Payload rails on a drone are open tubes, 10 mm outside and 9 mm inside, whose ends need closing against dirt and covering so that their sawn edges don't scratch hands or cables. The rail is drawn lengthwise through tight rubber bushes with its closures in place, so nothing may stand out beyond the tube's surface. They are fitted by hand, stay in through vibration, rain and sun, and 12,000 are needed each year.

Because the outside may not exceed 10 mm, the cap has to hold from within. A plug 6 mm long and 9.5 mm in diameter squeezes into the 9 mm bore. It has a 5 mm hollow, so its wall can give, and a 0.6 mm chamfer to start it by hand.

The head is 4 mm high and 10 mm across where it meets the tube, covering the sawn edge without a step. Six flats taper inward at 11 degrees toward the end. They ease the cap into a bush and give fingers something to turn.

EPDM suits sun and rain. The mould parts at the head's shoulder. The hollow runs 1 mm into the head and leaves 3 mm of solid rubber to close the tube.

The model, in OpenSCAD:

```openscad
// Rail cap. The tube's end lies at z = 0.

$fn = 96;

ROD_D = 10;
CAP_H = 4;
CAP_HEX_AF = 10.5;
CAP_HEX_TAPER = 11;
CAP_PLUG_D = 9.5;
CAP_PLUG_L = 6;
CAP_HOLLOW_D = 5;
CAP_CHAMFER = 0.6;
eps = 0.01;

// A hexagonal prism on z = 0, narrowing by the angle as it rises.
module drafted_hex(af, h, angle) {
    cylinder(
        h = h,
        r1 = af / 2 / cos(30),
        r2 = (af / 2 - h * tan(angle)) / cos(30),
        $fn = 6
    );
}

module crown() {
    intersection() {
        cylinder(h = CAP_H, d = ROD_D);
        drafted_hex(CAP_HEX_AF, CAP_H, CAP_HEX_TAPER);
    }
}

module plug() {
    r = CAP_PLUG_D / 2;
    rotate_extrude()
        polygon([
            [0, -CAP_PLUG_L],
            [r - CAP_CHAMFER, -CAP_PLUG_L],
            [r, -CAP_PLUG_L + CAP_CHAMFER],
            [r, eps],
            [0, eps]
        ]);
}

module cap() {
    difference() {
        union() {
            crown();
            plug();
        }
        translate([0, 0, -CAP_PLUG_L - eps])
            cylinder(h = CAP_PLUG_L + CAP_H / 4 + eps, d = CAP_HOLLOW_D);
    }
}

cap();
```
